A patient's forearm rests for a whole exercise in a hard plastic cuff, a trough 98 mm long with 42 mm inside radius that wraps 200° round the arm, and this part lies between the two. Along the bottom of the trough are the recesses of four countersunk screws. The forearm presses with up to 65 N, and at least 75 mm of width must stay free for it. We need twenty a year.

Bare skin on a hard shell with screw recesses would soon be sore, so the lining has to be soft and run unbroken over the screws. Closed sheet foam 3 mm thick does that and leaves 78 mm free. Spread over 94 × 78 mm, 65 N comes to about 9 kPa.

It is a plain rectangle, 94 mm wide and about 120 mm long, cut flat and glued into the trough, where it bends to the 42 mm radius by itself. No moulding is needed.

I keep it short of every edge: 2 mm at each end and 15° of arc, about 11 mm, below each rim. An edge that reaches the rim gets caught and peeled each time an arm is laid in.

The model, in CadQuery:

```python
"""Cuff liner."""

import math

import cadquery as cq

CUFF_R = (42, 46)
CUFF_Z = (80, 178)
LINER_T = 3
CUFF_LINER_SPAN = 85


def length(span):
    return span[1] - span[0]


def on_arc(radius, angle):
    """The point (x, z) at an angle up from the bottom of the cuff."""
    a = math.radians(angle)
    return radius * math.sin(a), CUFF_R[0] - radius * math.cos(a)


outer, inner = CUFF_R[0], CUFF_R[0] - LINER_T
width = length(CUFF_Z) - 4

# foam, bonded into the shells
result = (
    cq.Workplane("XZ")
    .moveTo(*on_arc(outer, 0))
    .threePointArc(on_arc(outer, CUFF_LINER_SPAN), on_arc(outer, 2 * CUFF_LINER_SPAN))
    .lineTo(*on_arc(inner, 2 * CUFF_LINER_SPAN))
    .threePointArc(on_arc(inner, CUFF_LINER_SPAN), on_arc(inner, 0))
    .close()
    .extrude(width / 2, both=True)
)
```
